- Holds a rotary air union exactly on a robot's swing axis, so that the hose below it isn't twisted.
- Datum: the swing axis. A cast post stands beside it, centred 80 mm away; its flat top is 34 mm along the line to the axis and 50 mm across.
- The union has an M20 × 1.5 stem, 12 mm long, and points down.
- A bundle of cables rises past the axis on the side away from the post. Stay within 25 mm of the axis there.
- Load: a fitter's tug on the hose, 100 N up or down.
- Indoors, some oil mist; 400 a year.

This is a short cantilever with a threaded eye, so a flat plate does it. It is laser cut from 6 mm S235, then drilled, tapped and painted.

Two M6 screws, 28 mm apart across the post, keep it from swivelling. The M20 × 1.5 thread is cut straight into the plate; 6 mm gives four turns, enough for a union that carries only its hose.

The outline tapers from about 45 mm at the screws to an eye of 17 mm radius. The eye leaves 7 mm round the thread and stays inside the 25 mm that the cables allow.

A 100 N tug at 80 mm is 8 N m. Across the screw holes, 31 mm of plate remain, and the stress there is about 43 MPa.

CAD program (CadQuery, mm):

```python
"""Union plate. The origin lies on the post's top, midway between the two screws; the swing axis is at x = -80, and z points up."""

import math
import cadquery as cq


def polar(radius, angle):
    return radius * math.cos(math.radians(angle)), radius * math.sin(math.radians(angle))


CLEARANCE = {6: 6.6}  # ISO 273
AIR_THREAD = 20
UNION_REACH = 80
UNION_PLATE_T = 6
UNION_POST = [(0, -14), (0, 14)]
UNION_PLATE = [(12, -14, 9), (12, 14, 9), (-UNION_REACH, 0, 17)]

(x0, y0, r0), (x1, y1, r1) = UNION_PLATE[1:]
# the direction from the discs' centres to where the upper flank touches them
out = math.degrees(math.atan2(y1 - y0, x1 - x0) - math.acos((r0 - r1) / math.hypot(x1 - x0, y1 - y0))) % 360
corner_x, corner_y = polar(r0, out)
middle_x, middle_y = polar(r0, out / 2)
end_x, end_y = polar(r1, out)

plate = (
    cq.Workplane("XY")
    .moveTo(x0 + r0, -y0)
    .lineTo(x0 + r0, y0)
    .threePointArc((x0 + middle_x, y0 + middle_y), (x0 + corner_x, y0 + corner_y))
    .lineTo(x1 + end_x, end_y)
    .threePointArc((x1 - r1, 0), (x1 + end_x, -end_y))
    .lineTo(x0 + corner_x, -y0 - corner_y)
    .threePointArc((x0 + middle_x, -y0 - middle_y), (x0 + r0, -y0))
    .close()
    .extrude(UNION_PLATE_T)
    .faces(">Z")
    .workplane(origin=(0, 0, 0))
    .pushPoints(UNION_POST)
    .hole(CLEARANCE[6])
    .faces(">Z")
    .workplane(origin=(0, 0, 0))
    .pushPoints([(-UNION_REACH, 0)])  # rotary union
    .hole(AIR_THREAD)
)

result = plate
```
